Please design a micro servo's output shaft with its last gear; 15,000 a year. Datum: underside of the lower bearing, z up.

- Bearings: 3 × 6 × 2 at z = 0; 5 × 8 × 2 at 8.73, over a 0.1 shim. The shaft is held between their inner rings.
- Driving pinion, 6.3 away: 10 teeth, module 0.3, 20°, shift +0.4, z = 6.0 to 8.6; reduction 3.2, backlash 0.01. Its 8.76 wheel lies between 4.7 and 6.0. The chamber's radius is 5.05.
- Sensor shaft from below: 1.5, flat 0.4 from the axis and facing away from the pinion at mid-travel, reaching z = 2.9. It takes no end load.
- Stop: a track in the case, 1.6 wide on radius 3.5, z = 2.2 to 3.9, spanning 90° each way from the side away from the pinion.
- Horn: 25-tooth spline, 4.9 over 4.3, tip at 14.7; M2.5 screw, 3 mm engaged.

Peak torque is 0.54 N m, also against the stop. Handled outdoors.

One piece carries torque from wheel to horn without a joint. It is moulded in 420 stainless powder, which hardens and resists rust at the exposed spline. The 32-tooth wheel is then hobbed, and the journals are ground after hardening.

The wheel is 9.84 across and 2.5 wide, and its upper face carries the shim. Below it the shaft is 3.5 across, which makes a shoulder for the lower bearing and passes the neighbouring wheel with 0.17 to spare.

The stop lug is 1.3 across. At peak it takes 0.54 / 0.0035 = 154 N. Hanging free from the wheel it would have a lever of 2.8 mm and about 2,000 MPa at its root. A web 2 deep ties it to wheel and shaft, which cuts the free lever to 0.8 and the stress in the free part to about 580 MPa.

The D bore has 0.02 a side and is 3.2 deep, so the sensor's shaft never bottoms. The thread is 4.5 deep in a 6 mm hole.

The model, in CadQuery:

```python
"""Output gear. Shaft, wheel and spline in one. With stock, which is left a side on the two journals, it is the blank: its wheel is a plain disc, and it has no thread."""

import math
import cadquery as cq

CUP_H, BODY_H, COVER_H = 8.3, 11, 7.7
DECK_Z = CUP_H + BODY_H
EDGE = 0.2  # chamfers and lead-ins
WINDOW_LAND = 0.7
STAGES = [(0.15, 10, 49, 0.4, 1, 0.05), (0.15, 15, 57, 0.3, 0.9, 0.04), (0.2, 11, 43, 0.4, 0.8, 0.02), (0.3, 10, 32, 0.4, 0.8, 0.01)]
PRESSURE_ANGLE = 20
WHEEL_DEDENDUM = 1.25
ROOT_ROUND = 0.4
MOTOR_Z = DECK_Z - WINDOW_LAND
PIN_LEAD_IN = 0.1
SHIM_T = 0.1
DECK_T = 0.6
STOP_R = 3.5
STOP_D = 1.3
POCKET_Z = MOTOR_Z + DECK_T
LOWER_BEARING, UPPER_BEARING = (3, 6, 2), (5, 8, 2)
BEARING_PLAY = 0.004  # on the diameter: seats H6, journals g5
BEARING_SINK = 0.2
LOWER_BEARING_Z = POCKET_Z - BEARING_SINK - LOWER_BEARING[2]
ROOF_T = 0.45
ROOF_RELIEF = 0.1
OUTPUT_FLOAT = 0.02
SHIELD_H = 0.5
BOSS_H = 0.7
COVER_TOP = COVER_H + SHIELD_H + BOSS_H
UPPER_BEARING_Z = DECK_Z + COVER_TOP - ROOF_T - OUTPUT_FLOAT - UPPER_BEARING[2]
SPLINE_TEETH, SPLINE_D, SPLINE_ROOT_D, SPLINE_LAND, SPLINE_LEAD_IN = 25, 4.9, 4.3, 0.1, 0.3
SPLINE_TOP_Z = 31.7
HORN_THREAD, HORN_LEAD = 2.5, 0.45
HORN_THREAD_DEPTH, HORN_HOLE_DEPTH = 4.5, 6
OUTPUT_FACE, TAIL_D = 2.5, 3.5
STOP_L, STOP_WEB_L, STOP_WEB_T = 3.4, 2, 1
SOCKET_DEPTH, SOCKET_PLAY = 3.2, 0.02  # D bore, in which the sensor's shaft slides dry and never bottoms
OUTPUT_L = SPLINE_TOP_Z - LOWER_BEARING_Z
OUTPUT_SEAT_Z = UPPER_BEARING_Z - SHIM_T - LOWER_BEARING_Z
OUTPUT_WHEEL_Z, JOURNAL_L = OUTPUT_SEAT_Z - OUTPUT_FACE, SHIM_T + UPPER_BEARING[2] + ROOF_RELIEF
POT_SHAFT_D = 1.5
POT_FLAT = 0.4


def polar(radius, degrees):
    return radius * math.cos(math.radians(degrees)), radius * math.sin(math.radians(degrees))


def tip_radius(module, teeth, shift, addendum):
    return module * (teeth / 2 + shift + addendum)


def level(z):
    return cq.Workplane("XY", origin=(0, 0, z))


def gear_outline(plane, module, teeth, shift, addendum, dedendum, backlash):
    """Involute spur teeth, one of them centred on +x. Each flank runs into the root by a round, without a corner."""
    alpha, pitch, round_r = math.radians(PRESSURE_ANGLE), 360 / teeth, ROOT_ROUND * module
    base, tip, root = module * teeth / 2 * math.cos(alpha), tip_radius(module, teeth, shift, addendum), module * (teeth / 2 + shift - dedendum)
    base_half = (math.pi / 2 + 2 * shift * math.tan(alpha) - backlash / 2 / module) / teeth + math.tan(alpha) - alpha

    def involute(roll):
        """Radius and half the tooth's angle, where so much has rolled off the base circle."""
        return math.hypot(base, roll), math.degrees(base_half - roll / base + math.atan(roll / base))

    tip_roll = math.sqrt(tip**2 - base**2)
    flank = [involute(tip_roll * share) for share in (0, 0.35, 0.55, 0.8, 1)]
    # radial under the base circle
    foot = (math.sqrt(root**2 + 2 * root * round_r), flank[0][1])
    root_half = flank[0][1] + math.degrees(math.asin(round_r / (root + round_r)))

    outline = plane.moveTo(*polar(root, -root_half))
    for k in range(teeth):
        rise = [polar(r, k * pitch - half) for r, half in [foot] + flank]
        fall = [polar(r, k * pitch + half) for r, half in [foot] + flank]
        outline = (
            outline.radiusArc(rise[0], round_r)
            .lineTo(*rise[1])
            .threePointArc(rise[2], rise[3])
            .threePointArc(rise[4], rise[5])
            .lineTo(*fall[5])
            .threePointArc(fall[4], fall[3])
            .threePointArc(fall[2], fall[1])
            .lineTo(*fall[0])
            .radiusArc(polar(root, k * pitch + root_half), round_r)
            .lineTo(*polar(root, (k + 1) * pitch - root_half))
        )
    return outline.close()


def spline_points():
    pitch, land = 360 / SPLINE_TEETH, math.degrees(SPLINE_LAND / SPLINE_D)
    tooth = [(SPLINE_ROOT_D, land - pitch / 2), (SPLINE_D, -land), (SPLINE_D, land), (SPLINE_ROOT_D, pitch / 2 - land)]
    return [polar(d / 2, k * pitch + a) for k in range(SPLINE_TEETH) for d, a in tooth]


def flatted_shaft(diameter, flat, length, play=0):
    """A shaft of D section; flat is measured from the axis."""
    r, x = diameter / 2 + play, flat + play
    y = math.sqrt(r**2 - x**2)
    return cq.Workplane("XY").moveTo(x, -y).lineTo(x, y).threePointArc((-r, 0), (x, -y)).close().extrude(length)


def lead_in_ring(radius, z, size):
    """What a 45 degree chamfer takes off the tips of teeth that end at z."""
    points = [(radius - 2 * size, z + size), (radius + size, z - 2 * size), (radius + size, z + size)]
    return cq.Workplane("XZ").polyline(points).close().revolve(360, (0, 0, 0), (0, 1, 0))


stock = 0

module, _, teeth, shift, addendum, backlash = STAGES[3]
spline_z, journal = OUTPUT_SEAT_Z + JOURNAL_L, stock - BEARING_PLAY / 2

# Journals, wheel and stop lug
if stock:
    wheel = level(OUTPUT_WHEEL_Z).circle(tip_radius(module, teeth, -shift, addendum))
else:
    wheel = gear_outline(level(OUTPUT_WHEEL_Z), module, teeth, -shift, addendum, WHEEL_DEDENDUM, backlash)
lug = level(OUTPUT_WHEEL_Z).center(STOP_R, 0).circle(STOP_D / 2).extrude(-STOP_L)
web = level(OUTPUT_WHEEL_Z).center(STOP_R / 2, 0).rect(STOP_R, STOP_WEB_T).extrude(-STOP_WEB_L)
gear = (
    cq.Workplane("XY")
    .circle(LOWER_BEARING[0] / 2 + journal)
    .extrude(LOWER_BEARING[2])
    .faces("<Z")
    .edges()
    .chamfer(EDGE)
    .union(level(LOWER_BEARING[2]).circle(TAIL_D / 2).extrude(OUTPUT_WHEEL_Z - LOWER_BEARING[2]))
    .union(lug)
    .union(web)
    .union(wheel.extrude(OUTPUT_FACE))
    .union(level(OUTPUT_SEAT_Z).circle(UPPER_BEARING[0] / 2 + journal).extrude(JOURNAL_L))
    .cut(flatted_shaft(POT_SHAFT_D, POT_FLAT, SOCKET_DEPTH, SOCKET_PLAY))
)
socket_rim = gear.faces("<Z").val().innerWires()[0].Edges()
gear = gear.newObject(socket_rim).chamfer(PIN_LEAD_IN)

# Spline and the horn screw's thread
gear = gear.union(level(spline_z).polyline(spline_points()).close().extrude(OUTPUT_L - spline_z))
gear = gear.cut(lead_in_ring(SPLINE_D / 2, OUTPUT_L, SPLINE_LEAD_IN + SPLINE_LAND / 2))
gear = gear.faces(">Z").workplane(origin=(0, 0, OUTPUT_L)).hole(HORN_THREAD - HORN_LEAD, HORN_HOLE_DEPTH)
if not stock:
    gear = gear.faces(">Z").workplane(origin=(0, 0, OUTPUT_L)).cskHole(HORN_THREAD, HORN_THREAD + EDGE, 90, HORN_THREAD_DEPTH)

result = gear
```
